- Streamlines a drone's upright tail strut between its foot and the belly, and adds side area at the tail.
- Datum: the strut's axis and the ground. The strut is a 16 mm carbon tube.
- Below: a metal shoe on the strut ends 92 mm above the ground.
- Above: the belly's outside slopes up to the rear. It is 280 mm high at 119 mm ahead of the strut, 326 mm at the strut and 352 mm at 31 mm behind it. Nothing may press on it.
- Fitted by sliding up the strut from below, before the shoe goes on.
- Load: about 10 N sideways at 25 m/s. Landing loads stay in the strut.
- Rain, mud and grass. 60 a year.

Ten newtons sideways asks for very little material, so the fin is a hollow shell with 1.5 mm side walls. I print it in black PA12, which takes knocks from grass and stones and needs no mould for the tapering shape.

It is 24 mm thick at the strut, which leaves 4 mm each side of the tube. The chord grows from 79 mm at the foot to 150 mm where the leading edge meets the belly, and the trailing edge is upright. The top follows the belly's slope just clear of it, and the foot stops 1 mm above the shoe, so neither pushes on the fin in a landing.

Two solid decks 12 mm thick, one at the foot and one 157 mm higher, have 16.3 mm holes and are bonded to the strut. A 6 mm hole through both decks empties loose powder after printing and drains rain later.

The part in build123d (millimetres):

```python
"""Ventral fin. x runs aft from the drone's nose, with the strut's axis at x = 1626, y = 0; z runs up from the ground."""

import math
from bisect import bisect
from collections import namedtuple
from functools import cache
from build123d import *

HULL_WALL = 1.8
BOND = 0.15  # epoxy bond line
CHINE_Z = [(0, 477), (112, 483), (290, 498), (452, 515), (585, 533), (695, 551), (756, 559), (795, 561), (1050, 552.5), (1280, 545), (1350, 538), (1453, 511), (1575, 484), (1730, 454)]
CROWN_Z = [(2, 477), (8, 486), (30, 502), (112, 538), (259, 577), (450, 605), (640, 618), (770, 620), (906, 621), (1207, 609), (1281, 604), (1400, 590), (1500, 567), (1600, 528), (1680, 485), (1729, 454.2)]
KEEL_Z = [(2, 477), (8, 467), (30, 448), (112, 396), (210, 350), (350, 304), (515, 275), (750, 268), (1150, 270), (1400, 274), (1500, 281), (1580, 301), (1650, 348), (1700, 408), (1729, 454.2)]
POD_WIDTH = [(2, 0), (8, 14), (30, 35), (112, 86), (290, 151), (452, 180), (620, 199), (800, 210), (1050, 208), (1300, 186), (1400, 163), (1575, 100), (1722, 29), (1729, 0)]
BLEND_POWER = [(0, 1), (480, 1), (740, 2), (1000, 2), (1300, 1.7), (1490, 1), (1730, 1)]
STUB_FADE = [(0, 0), (470, 0), (780, 1), (1410, 1), (1480, 0), (1730, 0)]
FIN_REAR, FIN_CHORDS, FIN_THICK, FIN_FOOT = 1657, (79, 150), 24, 93
TAIL_FOOT = (50, 60)
SHOE_FLOOR = 12
STRUT_X = 1626
Tube = namedtuple("Tube", "d bore start end")
TAIL_STRUT = Tube(16, 10, TAIL_FOOT[1] + SHOE_FLOOR, 484)
UP = (Align.CENTER, Align.CENTER, Align.MIN)


def curve(rows):
    """A fair curve through rows of (x, value) that never overshoots them."""
    xs, vs = zip(*sorted(rows))
    steps = [b - a for a, b in zip(xs, xs[1:])]
    rates = [(b - a) / h for a, b, h in zip(vs, vs[1:], steps)]
    inner = [3 * (g + h) / ((2 * h + g) / p + (h + 2 * g) / q) if p * q > 0 else 0 for p, q, g, h in zip(rates, rates[1:], steps, steps[1:])]
    slopes = [rates[0], *inner, rates[-1]]

    def value(x):
        k = min(max(bisect(xs, x) - 1, 0), len(steps) - 1)
        t, h = min(max((x - xs[k]) / steps[k], 0), 1), steps[k]
        return (1 + 2 * t) * (1 - t) ** 2 * vs[k] + t * (1 - t) ** 2 * h * slopes[k] + t * t * (3 - 2 * t) * vs[k + 1] + t * t * (t - 1) * h * slopes[k + 1]

    return value


chine_z, crown_z, keel_z, pod_width, blend_power, stub_fade = map(curve, (CHINE_Z, CROWN_Z, KEEL_Z, POD_WIDTH, BLEND_POWER, STUB_FADE))


def circle(diameter, count, start=0):
    return [(diameter / 2 * math.cos(a), diameter / 2 * math.sin(a)) for a in (math.radians(start + 360 * k / count) for k in range(count))]


def framed(lower, upper, plane):
    """The face between two edges, each a fair curve or, of two points, a straight."""
    with BuildSketch(plane) as face:
        with BuildLine():
            for edge in (lower, upper):
                Spline(*edge) if len(edge) > 2 else Line(*edge)
            for k in (0, -1):
                Line(lower[k], upper[k])
        make_face()
    return face.sketch


def spread(start, end, count):
    return [start + (end - start) * k / count for k in range(count + 1)]


def fin_section(z, wall=0.0):
    chord = FIN_CHORDS[0] + (FIN_CHORDS[1] - FIN_CHORDS[0]) * (z - FIN_FOOT) / (keel_z(FIN_REAR - FIN_CHORDS[1]) - FIN_FOOT)
    half, rear = FIN_THICK / 2 - wall, FIN_REAR - 3 * wall
    with BuildSketch(Plane.XY.offset(z)) as section:
        with BuildLine():
            Spline(*[(STRUT_X + x * (STRUT_X - FIN_REAR + chord - 3 * wall), y * half) for x, y in circle(2, 24, 90)[:13]])
            TangentArc((STRUT_X, half), (rear, 1), tangent=(1, 0))
            TangentArc((STRUT_X, -half), (rear, -1), tangent=(1, 0))
            Line((rear, 1), (rear, -1))
        make_face()
    return section.sketch


@cache
def make_fin():
    keel = [(x, keel_z(x) - 2 * HULL_WALL) for x in spread(FIN_REAR - 200, FIN_REAR + 10, 6)]
    belly = framed(keel, [(keel[0][0], 500), (keel[-1][0], 500)], Plane.XZ)
    with BuildPart() as fin:
        loft([fin_section(z) for z in (FIN_FOOT, 360)])
        for low, high in ((FIN_FOOT + 12, 250), (262, 361)):
            loft([fin_section(z, 1.5) for z in (low, high)], mode=Mode.SUBTRACT)
        extrude(belly, FIN_THICK, both=True, mode=Mode.SUBTRACT)
        for x, d in ((STRUT_X, TAIL_STRUT.d + 2 * BOND), (STRUT_X - 17, 6)):
            with Locations((x, 0)):
                Cylinder(d / 2, 360, align=UP, mode=Mode.SUBTRACT)
    return fin.part


result = make_fin()
```
